Sweat and rain must not reach the motors of our prosthetic hand. Each motor sits in a steel tube that is open at the rear, where its lead comes out. Close that end.

The tube's bore is 10.05 mm. The motor's rear face lies 2.0 mm inside the mouth, and in the tightest place 0.5 mm is free beyond the mouth. The lead leaves on the centre line as loose thin wires, six or eight of them, bunched to between 2.1 and 2.6 mm. It moves little once fitted.

Motor and tube are replaced together. There is no pressure, only splashes and damp. We use 300 a year.

A soft plug, squeezed by the tube, closes on tube and lead at once. Silicone stays soft and stands sweat.

The plug is a plain ring, so it can be laser-cut from 2 mm sheet with no mould, and that thickness fills the space behind the motor. Its outside is 11.2 mm for the 10.05 mm bore. The rubber between rim and hole is 4.3 mm wide and is pressed in by 0.575 mm, or 13%. Rubber keeps its volume, so round eight wires the ring grows to 2 x (11.2² - 2.6²) / (10.05² - 2.6²) = 2.5 mm thick, and bulges 0.5 mm out of the mouth. That takes up all that is free in the tightest place; the soft rubber may just touch there, and gives.

The hole is 2.6 mm, so a bunch of eight wires just threads through. The squeeze then closes it on the smaller bunch too. A ring cannot fill the gaps between round wires; a drop of sealant does that.

The part in OpenSCAD (millimetres):

```openscad
// Lead seal. The tube squeezes it 13%, which shuts it on the lead; sealant fills the gaps between the wires

$fn = 96;

SEAL_T = 2;
SEAL_D = 11.2;
LEAD_HOLE = 2.6;

eps = 0.01;

difference() {
    cylinder(d = SEAL_D, h = SEAL_T);
    translate([0, 0, -eps])
        cylinder(d = LEAD_HOLE, h = SEAL_T + 2 * eps);
}
```
